- Two of these, joined face to face, make one front caster wheel of a robotic mower, which has two such wheels.
- Datum: wheel centre, on the joint plane.
- Axle: a smooth steel pin of 6 mm, held 40 mm above the lawn.
- Fork: cheeks 57.5 mm apart; nothing comes nearer than 45 mm to the axis above the wheel.
- It carries up to 60 N all the time, takes knocks of 270 N, and rolls at up to 0.5 m/s.
- It swivels on the spot, and must not cut into soft turf.
- Water and soil must stay out of any hollow.
- 20,000 a year.

A solid wheel 44 mm wide would be heavy and would sink as it cooled, so each half is a shell with a 3 mm wall, open at the joint. The rims and hubs are to be welded by ultrasound, which must close the hollow for good. Plain flat faces would not give a tight weld in PA6, as the melt sets before it has spread. So one half has a lip 2 mm high and about half the wall thick, on the outside of the rim and the inside of the hub, and the other half a step to take it, with an overlap to melt of 0.4 mm a side at the rim and 0.25 mm at the hub. The step is 0.5 mm deeper than the lip, which leaves room for the melt and keeps it off the pin. The program builds the half with the lip or, with LIPPED = False, the one with the step. Unfilled PA6 welds well while it is still dry from moulding, and runs on a steel pin without a bush.

One mould makes both halves, with a cavity for each. Each has a 3 mm peg at 22 mm from the axis and a socket opposite, so the stepped half turned round fits the lipped one.

The tread reaches 40 mm radius, and its shoulders are strongly rounded, so that the wheel slides round on turf when it swivels.

The hub stands out to 27.9 mm from the joint. Two make 55.8 mm, which leaves 1.7 mm between the cheeks and keeps the tread away from them. Soaked PA6 grows by about 2%, here 1.1 mm, which still leaves about 0.6 mm. Hubs of 28.4 mm would leave 0.7 mm, enough for a dry wheel only, and a soaked one could bind. The bore is 6.2 mm at its outer end and widens inward with the draft, so the wheel bears on the pin near both cheeks, where it is steadiest. Four 1.6 mm ribs carry knocks from rim to hub.

The model, in build123d:

```python
"""Caster half. A lipped and a stepped one are welded face to face by ultrasound, each with its peg in the socket of the other."""

import math
from build123d import *

WALL = 3
LEAN = math.tan(math.radians(1.2))  # draft of walls
RIB_LEAN = math.tan(math.radians(0.6))  # draft of ribs and bosses
CASTER_R, CASTER_W = 40, 44
FORK_W = 64
CASTER_HUB = FORK_W / 2 - 4.1  # leaves room for PA6 to swell in water
PIN_D = 6
LIPPED = True  # False gives the half with the step
LIP_H, MELT_ROOM = 2, 0.5  # the step is deeper than the lip by the room for the melt
RIM_LIP, RIM_MELT = (38.4, 39.9), 0.4  # inner and outer radius; overlap a side
HUB_LIP_R, HUB_MELT = 4.7, 0.25  # outer radius; overlap a side


def oblong(length, width, radius, at=(0, 0)):
    return [(at[0] + a * length / 2, at[1] + b * width / 2, radius) for a, b in ((1, 1), (-1, 1), (-1, -1), (1, -1))]


def moved_in(points, inset):
    """The same outline, counter-clockwise and moved inward by inset."""
    if sum(a[0] * b[1] - a[1] * b[0] for a, b in zip(points, points[1:] + points[:1])) < 0:
        points = points[::-1]
    moved = []
    for corner, radius, _, _, turn, inward in bends(points):
        corner += inward * (inset / math.cos(turn / 2))
        moved.append((corner.X, corner.Y, radius and max(radius - math.copysign(1, turn) * inset, 0.5)))
    return moved


def bends(points):
    """For each corner: its place and radius, the ways in and out, the angle between them, and the bisector to the left."""
    corners = [Vector(u, v) for u, v, _ in points]
    for k, corner in enumerate(corners):
        come, go = (corner - corners[k - 1]).normalized(), (corners[(k + 1) % len(corners)] - corner).normalized()
        yield corner, points[k][2], come, go, math.atan2(come.cross(go).Z, come.dot(go)), Vector(-come.Y - go.Y, come.X + go.X).normalized()


def outline(points, inset=0):
    """The wire through rounded corners, moved inward by inset."""
    ends = []
    for corner, radius, come, go, turn, inward in bends(moved_in(points, inset)):
        reach = radius * math.tan(abs(turn) / 2)
        ends.append((corner - come * reach, corner + inward * math.copysign(radius / math.cos(turn / 2) - radius, turn), corner + go * reach, radius))
    edges = []
    for (start, middle, end, radius), following in zip(ends, ends[1:] + ends[:1]):
        if radius:
            edges.append(Edge.make_three_point_arc(start, middle, end))
        edges.append(Edge.make_line(end, following[0]))
    return Wire(edges)


def stack(points, *levels, on=Plane.XY):
    """A solid through one outline at several (height, inset)."""
    return Solid.make_loft([on.location * Pos(0, 0, z) * outline(points, inset) for z, inset in levels], ruled=True)


def rod(at, d, z0, z1, lean=0):
    """A round post of diameter d at z1, growing toward its root at z0."""
    place = Plane((at[0], at[1], z0), z_dir=(0, 0, z1 - z0))
    return Solid.make_cone(d / 2 + lean * abs(z1 - z0), d / 2, abs(z1 - z0), place) if lean else Solid.make_cylinder(d / 2, abs(z1 - z0), place)


def turned(profile):
    """A profile (radius, z[, corner radius]), revolved about Z."""
    return Solid.revolve(Face(Plane.XZ.location * outline([(*p, 0)[:3] for p in profile])), 360, Axis.Z)


def rib(start, end, root, tip, thick=2.0):
    """A straight rib with draft, thick at its tip."""
    a, b = Vector(*start), Vector(*end)
    place = Plane((a + b) / 2, x_dir=b - a, z_dir=(0, 0, 1))
    return stack(oblong((b - a).length, thick, 0), (tip, 0), (root, -RIB_LEAN * abs(tip - root)), on=place)


def caster_body(wall=0):
    half = CASTER_W / 2
    return turned([(0, -wall), (CASTER_R - wall, -wall), (CASTER_R - 0.4 - wall, 11 - 0.3 * wall, 20 - wall), (CASTER_R - 11 - 0.3 * wall, half - wall, 9 - wall), (0, half - wall)])


def weld_lip():
    """On the outside of the rim, just inside the tread, and on the inside of the hub, still without its bore."""
    inner, outer = RIM_LIP
    return [turned([(inner - 0.03, 1), (outer, 1), (outer - 0.03, -LIP_H), (inner, -LIP_H)]), rod((0, 0), 2 * HUB_LIP_R, 1, -LIP_H, RIB_LEAN)]


def weld_step():
    """The room for the lip. Its first 0.5 guides the lip; below that they overlap and melt."""
    rim, eye, floor = RIM_LIP[0], HUB_LIP_R, LIP_H + MELT_ROOM
    return [turned([(rim - 0.15, -1), (CASTER_R + 1, -1), (CASTER_R + 1, floor), (rim + RIM_MELT + 0.02, floor), (rim + RIM_MELT, 0.9), (rim - 0.1, 0.5)]),
            turned([(0, -1), (eye + 0.15, -1), (eye + 0.1, 0.5), (eye - HUB_MELT, 0.9), (eye - HUB_MELT - 0.02, floor), (0, floor)])]


half, hub = CASTER_W / 2, CASTER_HUB
with BuildPart() as shell:
    add(caster_body())
    add(caster_body(WALL), mode=Mode.SUBTRACT)
    add([rod((0, 0), 11.6, half - 1, 0, RIB_LEAN), rod((0, 0), 11.6, half - 1, hub, LEAN), rod((-22, 0), 7, half - 1, 0, RIB_LEAN), rod((22, 0), 3, half - 1, -4, RIB_LEAN)]
        + [Rot(0, 0, turn) * rib((5, 0), (CASTER_R, 0), half, 0.5, 1.6) & caster_body(WALL / 2) for turn in (45, 135, 225, 315)])
    if LIPPED:
        add(weld_lip())
    else:
        add(weld_step(), mode=Mode.SUBTRACT)
    add([rod((0, 0), PIN_D + 0.2, -LIP_H - 1, hub + 1, 0.009), rod((-22, 0), 2.9, -1, half - WALL, RIB_LEAN)], mode=Mode.SUBTRACT)

result = shell.part
```
